- Carries two motors of a small racing quadcopter, and is the part most often broken in crashes. It must be a cheap spare that serves front and rear.
- Datum: aircraft centre, x towards this end.
- Motor axes at (48.8, ±48.8), 69 mm out. Each motor has four M2 threads on a 9 mm circle, at 45 degrees to the line from the centre, and a foot reaching 6.4 mm from its axis. The shaft end projects 0.4 mm below the foot.
- Clamped between two flat plates by M2 screws at (12, ±12). The plates reach 20.4 mm from the centre along each diagonal.
- Keep clear: a strap 11.5 mm wide running along y at x = 0, and 3.5 mm screw heads at (18, 0) and (0, ±18).
- Each motor lifts 1.05 N. Three 0.9 mm leads run along the top to each one.
- 600 a year.

Price and frequent replacement point to flat phenolic laminate, routed in one set-up. One outline, turned by 180 degrees, serves both ends.

The arms are 3 mm thick and 5 mm wide, enough to lay three leads side by side. At the narrow root the stress is 1.05 × 46.5 / 7.5 = 6.5 MPa. A hard crash will still break an arm, and that is accepted for a cheap spare.

A web from x 6.5 to 14.5 joins the two arms. Its inner edge leaves the strap 0.75 mm, and its outer edge stays 1.8 mm from the screw head at x 18. With two screws 24 mm apart, the pair cannot turn in its clamp.

Each arm flares into a 14.4 mm round pad, wider than the motor's foot, with 1.6 mm of rim outside the screw holes. A 4.2 mm hole clears the shaft end.

CAD program (FreeCAD, mm):

```python
"""Arm pair. Two arms and their web; the same piece serves front and rear."""

import math
import FreeCAD as App
import Part
from FreeCAD import Vector

WHEELBASE = 138  # motor to motor, across the diagonal
MOTOR_R = WHEELBASE / 2
ARM_ANGLES = (45, -45, -135, 135)  # front left, front right, rear right, rear left
ARM_T = 3
M2_CLEAR = 2.2
BOLT = 12  # the arm screws stand at (+-12, +-12)
BOLTS = [(i * BOLT, j * BOLT) for i in (1, -1) for j in (1, -1)]
ARM_W = 5
ARM_PAD_D = 14.4
SHAFT_CLEAR = 4.2
ARM_EDGE = [(19.5, 3.6, 4), (22.5, ARM_W / 2, 5), (50, ARM_W / 2, 80), (66, 5.3, 0)]  # along the arm, half width, corner radius
ARM_WEB = (6.5, 14.5)  # the web that joins the two arms of a pair
FOOT_PCD = 9
FOOT_HOLES = [(FOOT_PCD / 2 * math.cos(math.radians(a)), FOOT_PCD / 2 * math.sin(math.radians(a))) for a in (45, 135, 225, 315)]
Z = Vector(0, 0, 1)


def turned(point, degrees):
    """A point or direction turned about the z axis."""
    return App.Rotation(Z, degrees).multVec(Vector(*point))


def rounded_outline(corners):
    """A face inside corners (x, y, radius)."""
    points = [Vector(x, y, 0) for x, y, r in corners]
    bends = []
    for i, p in enumerate(points):
        r = corners[i][2]
        if r == 0:
            bends.append((p, None, p))
            continue
        u = (points[i - 1] - p).normalize()
        v = (points[(i + 1) % len(points)] - p).normalize()
        half_angle = u.getAngle(v) / 2
        t = r / math.tan(half_angle)
        middle = p + (u + v).normalize() * (r / math.sin(half_angle) - r)
        bends.append((p + u * t, middle, p + v * t))
    edges = []
    for i, (start, middle, end) in enumerate(bends):
        edges.append(Part.LineSegment(bends[i - 1][2], start).toShape())
        if middle is not None:
            edges.append(Part.Arc(start, middle, end).toShape())
    return Part.Face(Part.Wire(edges))


def with_pads(plate, pads, d):
    """Adds a round end at each motor, and blends it into the arm."""
    # each cylinder's seam is turned inwards, where the arm swallows it
    discs = [
        Part.makeCylinder(d / 2, ARM_T, p).rotated(p, Z, math.degrees(math.atan2(-p.y, -p.x)))
        for p in pads
    ]
    plan = plate.multiFuse(discs).removeSplitter()
    middles = [p + Z * (ARM_T / 2) for p in pads]
    joints = [
        e for e in plan.Edges
        if abs(e.CenterOfMass.z - ARM_T / 2) < 1e-4
        and any(abs((e.CenterOfMass - m).Length - d / 2) < 0.01 for m in middles)
    ]
    return plan.makeFillet(8, joints)


def along_arm(edge, angle):
    """Corners out along one side of an arm and back along the other."""
    corners = []
    for s, w, r in edge + [(s, -w, r) for s, w, r in edge[::-1]]:
        p = turned((s, w, 0), angle)
        corners.append((p.x, p.y, r))
    return corners


def hole(point, d):
    return Part.makeCylinder(d / 2, ARM_T + 2, Vector(point[0], point[1], -1))


back, front = ARM_WEB
root = ARM_EDGE[0][1]
half = [(back, back + root * math.sqrt(2), 4), *along_arm(ARM_EDGE, ARM_ANGLES[0]), (front, front - root * math.sqrt(2), 3)]
pads = [turned((MOTOR_R, 0, 0), a) for a in ARM_ANGLES[:2]]

plate = rounded_outline(half + [(x, -y, r) for x, y, r in half[::-1]]).extrude(Vector(0, 0, ARM_T))
part = with_pads(plate, pads, ARM_PAD_D)

holes = [hole(p, M2_CLEAR) for p in BOLTS[:2]]
for p, a in zip(pads, ARM_ANGLES):
    holes.append(hole(p, SHAFT_CLEAR))
    for x, y in FOOT_HOLES:
        holes.append(hole(p + turned((x, y, 0), a), M2_CLEAR))

result = part.cut(holes)
Part.show(result)
```
